This piece closes the upper end of a six-lamp UV column and carries what stands on it. Datum: column axis; angles from x; mm.
- Column: 1.5 sheet walls 94.5 to 96 out, each with a 30-wide tongue, 2.5 tall, at −105° and every 60°. Welding leaves it up to 1 out. Ribs reach 144.
- Tie rods: M8, radius 122, at −15°, 105°, 225°.
- Posts for the cap: M5, radius 122, at −75°, 45°, 165°.
- Lamps: up to 28 thick, radius 119, at the tongues' angles. They must enter from the side. Their holders sit on top, with M3 screws 22 to each side.
- Panel connector: 16 thread, radius 80, 45°; its plug below is reached by hand from above.
- Earth stud: 4, radius 80, 225°.
- Cooling air rises inside the column, turns under the cap and must leave downwards, inside the cap's skirt.
- Cap skirt: inside radius 146.5.
- 80 N sideways acts 209 higher.
- 200 a year.

The lamps decide the outline. Each needs a way in from the side, so six notches 30 mm wide run in from the rim to the lamp circle and pass the thickest tube with 2 mm to spare. They also let air out. Their mouths are rounded to 4 mm.

The disc has a radius of 145 mm, which covers the ribs and clears the skirt by 1.5 mm. A central window of 68 mm radius gives a hand its way to the plug and air its way out.

Slots of 4 × 33 mm take the 1.5 × 30 mm tongues and allow for a column 1 mm out either way. The sideways push puts at most 80 × 209 / (1.5 × 122) = 91 N on a cap post, light work for 3 mm S235. That thickness also holds the M3 threads. The plate is laser cut, drilled and tapped in a jig, and powder coated. The earth stud is pressed in before the coat, and is masked with its seat and the M3 threads: paint there would spoil the earth and jam the screws.

CAD program (build123d, mm):

```python
"""Top plate."""

import math
from build123d import *

CLEAR = {3: 3.4, 4: 4.5, 5: 5.5, 6: 6.6, 8: 9, 10: 11}  # clearance holes by thread
STUD_HOLE = 4
THIN = 1.5
PLATE = 3
THICK = 4
BAR = 5


def polar(radius, angle):
    return radius * math.cos(math.radians(angle)), radius * math.sin(math.radians(angle))


def about(centre, points):
    return [(centre[0] + x, centre[1] + y) for x, y in points]


DECK_Z = 313
SLOT_TOP = 239
DECK_UNDER = DECK_Z - PLATE
FLOOR_Z = 85
FLOOR_TOP = FLOOR_Z + THICK
TRAY_POST_L = 90
TRAY_Z = FLOOR_TOP + TRAY_POST_L
TRAY_TOP = TRAY_Z + BAR
LAMP_R = 119
LAMP_ANGLES = [-105 + 60 * k for k in range(6)]
RIB_ANGLES = [a + 30 for a in LAMP_ANGLES]
LAMP_NOTCH = 30
HOLDER_EAR = 22
ROOT_R = 96
TONGUE_SLOT = (4, 33)
PILLAR_L = 60
TIE_R = 122
TIES, CAP_POSTS = [polar(TIE_R, a) for a in RIB_ANGLES[1::2]], [polar(TIE_R, a) for a in RIB_ANGLES[::2]]
FOOT_Z = DECK_Z + PILLAR_L
COLUMN_Z, COLUMN_H = FOOT_Z + PLATE, 806  # with the coats, the longest lamp of IEC 60081 has 1 of end play, and the shortest reaches its upper contacts
TOP_R, TOP_Z, TOP_WINDOW_R = 145, COLUMN_Z + COLUMN_H, 68
WAY_R = 80
HEAD_WAY = polar(WAY_R, 45)
COUPLERS = {"Mains": (20, 24, 3.175, 28, 72), "Tower": (20, 23, 1, 26, 70), "Head": (16, 16, 0.75, 20, 58)}
COUPLER_PLAY = 0.2
CAP_POST_L = 38
LID_Z = TOP_Z + PLATE + CAP_POST_L
EARTHS = {
    "Tray": ((-92, 118), TRAY_TOP, BAR, 180),
    "Floor plate": ((-190, 95), FLOOR_TOP, THICK, 130),
    "Rear rim": (polar(256, 145), DECK_UNDER - BAR, -BAR, -35),
    "Slot ceiling": ((-112, -20), SLOT_TOP + THIN, THIN, 90),
    "Deck": ((-52, -2), DECK_Z, PLATE, 90),
    "Foot plate": ((0, -58), COLUMN_Z, PLATE, 180),
    "Top plate": (polar(WAY_R, 225), TOP_Z + PLATE, PLATE, 45),
    "Lid plate": ((0, -30), LID_Z, -THICK, -90),
}
EARTH_AT = {name: earth[0] for name, earth in EARTHS.items()}


def holes(points, d):
    """Round holes in the sketch that is being drawn."""
    with Locations(*points):
        Circle(d / 2, mode=Mode.SUBTRACT)


LAMPS = [polar(LAMP_R, a) for a in LAMP_ANGLES]
HOLDER_SCREWS = [p for a, at in zip(LAMP_ANGLES, LAMPS) for p in about(at, [polar(HOLDER_EAR, a - 90), polar(HOLDER_EAR, a + 90)])]


def tongue_slots():
    """Slots for the tongues of the column's walls."""
    with PolarLocations(ROOT_R - THIN / 2, len(LAMPS), LAMP_ANGLES[0]):
        Rectangle(*TONGUE_SLOT, mode=Mode.SUBTRACT)


with BuildPart() as plate:
    with BuildSketch() as plan:
        Circle(TOP_R)
        with PolarLocations(TOP_R, len(LAMPS), LAMP_ANGLES[0]):  # the lamps go in from the side, and the air leaves here
            SlotCenterToCenter(2 * (TOP_R - LAMP_R), LAMP_NOTCH, mode=Mode.SUBTRACT)
        fillet(plan.vertices().filter_by(lambda v: math.hypot(v.X, v.Y) > TOP_R - 0.01 and abs(v.Y) > 0.01), 4)
        Circle(TOP_WINDOW_R, mode=Mode.SUBTRACT)
        tongue_slots()
        holes(TIES, CLEAR[8])
        holes(CAP_POSTS, CLEAR[5])
        holes([HEAD_WAY], COUPLERS["Head"][0] + COUPLER_PLAY)
        holes([EARTH_AT["Top plate"]], STUD_HOLE)
        holes(HOLDER_SCREWS, 3)  # tapped
    extrude(amount=PLATE)

result = plate.part
```
